We need the paint cup for a spray gun. It is fixed for good to a brass connector. Datum is the top of the connector's hexagon, from which a knurled 16.5 mm collar stands up 8 mm, with a groove 14 mm in diameter from 3.5 to 5.5 mm up and an 8.5 mm bore.

The lid has a 94.4 mm bore with four-start ridges, 0.95 mm high on a 20 mm lead, centred 13.4 mm below the lid's underside. Its lip is 89.7 mm in diameter at that underside and narrows by 10° a side; the lid should wedge tight 1.5 mm above the rim. Its air hole sits near the axis, 8 mm below that underside.

With the cup leaning 29°, it must hold 450 ml and still drain to the connector. Contents are thinned paints, and thinner for flushing. 50,000 a year.

Polypropylene stands the paints and is cheap to mould. The cup is injection moulded straight over the connector, so plastic fills the groove and no joint has to be made or sealed later.

It is 136.5 mm high with walls about 2 mm thick, and holds roughly 590 ml to the brim; the lean and the lid's air hole bring that down to about 525 ml. The funnel stands at 41°, so at a 29° lean its lower side still falls 12° towards the outlet.

The mouth is coned at the lid's 10° and is 89.1 mm wide at the rim. The lid's lip therefore wedges in before the rim can bottom. Four ridges on the 92 mm neck draw it down. They run out where the two jaws of the mould meet, so the parting does not cut through a full thread. The inside widens upward and releases the core.

CAD program (FreeCAD, mm):

```python
"""Cup, upright; z runs up its axis, and the top of the connector's hexagon is at z = 41."""

from math import radians, sin, tan
import FreeCAD as App
import Part
from FreeCAD import Vector

CUP_WALL, CUP_R, NECK_R, CUP_BASE, CONNECTOR_TOP, CUP_RIM = 2, 44, 46, 41, 49, 177.5
CONNECTOR_COLLAR = 16.5  # knurled, in the cup's neck
MOUTH_R, MOUTH_DEPTH, MOUTH_TAPER = 44.55, 2.5, tan(radians(10))  # the cup's mouth and the lid's lip share one cone
CUP_OUTSIDE = [(11.4, CUP_BASE, 0), (13.7, 55.8, 20), (CUP_R - 0.9, 81, 42), (CUP_R + 0.4, 157, 3), (NECK_R, 160, 1), (NECK_R, CUP_RIM, 0)]  # (radius, z, round)
CUP_INSIDE = [(CONNECTOR_COLLAR / 2, CONNECTOR_TOP, 0), (11, 50.4, 1.5), (12, 56.8, 12), (CUP_R - 0.9 - CUP_WALL, 82, 40), (CUP_R + 0.4 - CUP_WALL, 157.5, 4),
              (NECK_R - CUP_WALL - 0.2, 160.5, 1), (MOUTH_R - MOUTH_DEPTH * MOUTH_TAPER, CUP_RIM - MOUTH_DEPTH, 5), (MOUTH_R, CUP_RIM, 0)]
LID_BORE = 47.2
LID_LEAD = 20
LID_STARTS = 4
CUP_ARC = 178
LUG_Z = -11
LUG_HEIGHT = 0.95
LUG_PLAY = 0.3
LID_DRAW = 1.5
LID_Z = CUP_RIM + LID_DRAW


def step(d, start, end):
    """A plain length of a profile."""
    return [(d / 2, start, 0), (d / 2, end, 0)]


CONNECTOR_GROOVE = (14, 44.5, 46.5)  # the cup is moulded into the groove
CONNECTOR = [*step(CONNECTOR_COLLAR, CUP_BASE, CONNECTOR_GROOVE[1]), *step(*CONNECTOR_GROOVE), *step(CONNECTOR_COLLAR, CONNECTOR_GROOVE[2], CONNECTOR_TOP)]


def lugs(root, crest, arc, z):
    """The starts of the lid's thread, each over arc degrees with its middle at height z."""
    rise, half = LID_LEAD * arc / 360, (LID_LEAD / LID_STARTS - LUG_PLAY) / 4
    pitch_r, buried = (NECK_R + LID_BORE) / 2, root + (root - crest) * 0.4
    flank = [(r, half + (r - pitch_r) * (root - crest) * tan(radians(30))) for r in (buried, crest)]
    helix = Part.makeHelix(LID_LEAD, rise, root)
    points = [Vector(r, 0, h) for r, h in [*flank, *[(r, -h) for r, h in flank[::-1]]]]
    section = Part.makePolygon([*points, points[0]])
    lug = Part.Wire(helix).makePipeShell([section], True, True)
    lug = lug.translated(Vector(0, 0, z - rise / 2))
    return [lug.rotated(Vector(0, 0, 0), Vector(0, 0, 1), -arc / 2 + i * 360 / LID_STARTS) for i in range(LID_STARTS)]


def bowl(profile):
    """A solid of revolution with rounded corners."""
    start, end = Vector(0, 0, profile[0][1]), Vector(0, 0, profile[-1][1])
    points = [start, *[Vector(r, 0, z) for r, z, _ in profile], end]
    edges, last = [], start
    for i, (_, _, rounding) in enumerate(profile, 1):
        corner = points[i]
        if rounding:
            back = (points[i - 1] - corner).normalize()
            ahead = (points[i + 1] - corner).normalize()
            half = back.getAngle(ahead) / 2
            length = rounding / tan(half)
            arc_start, arc_end = corner + back * length, corner + ahead * length
            arc_middle = corner + (back + ahead).normalize() * (rounding / sin(half) - rounding)
            edges.append(Part.makeLine(last, arc_start))
            edges.append(Part.Arc(arc_start, arc_middle, arc_end).toShape())
            last = arc_end
        else:
            edges.append(Part.makeLine(last, corner))
            last = corner
    edges += [Part.makeLine(last, end), Part.makeLine(end, start)]
    return Part.Face(Part.Wire(edges)).revolve(Vector(0, 0, 0), Vector(0, 0, 1), 360)


def cup_outside():
    cup = bowl(CUP_OUTSIDE)
    # the thread runs out where the jaws of the mould meet
    jaws = Part.makeBox(3 * NECK_R, 2 * NECK_R - 1, 2 * CUP_RIM, Vector(-3 * NECK_R / 2, -(2 * NECK_R - 1) / 2, -CUP_RIM))
    for lug in lugs(NECK_R, NECK_R + LUG_HEIGHT, CUP_ARC, LID_Z + LUG_Z):
        cup = cup.fuse(lug.common(jaws))
    return cup


result = cup_outside().cut(bowl(CUP_INSIDE)).cut(bowl(CONNECTOR)).removeSplitter()
Part.show(result)
```
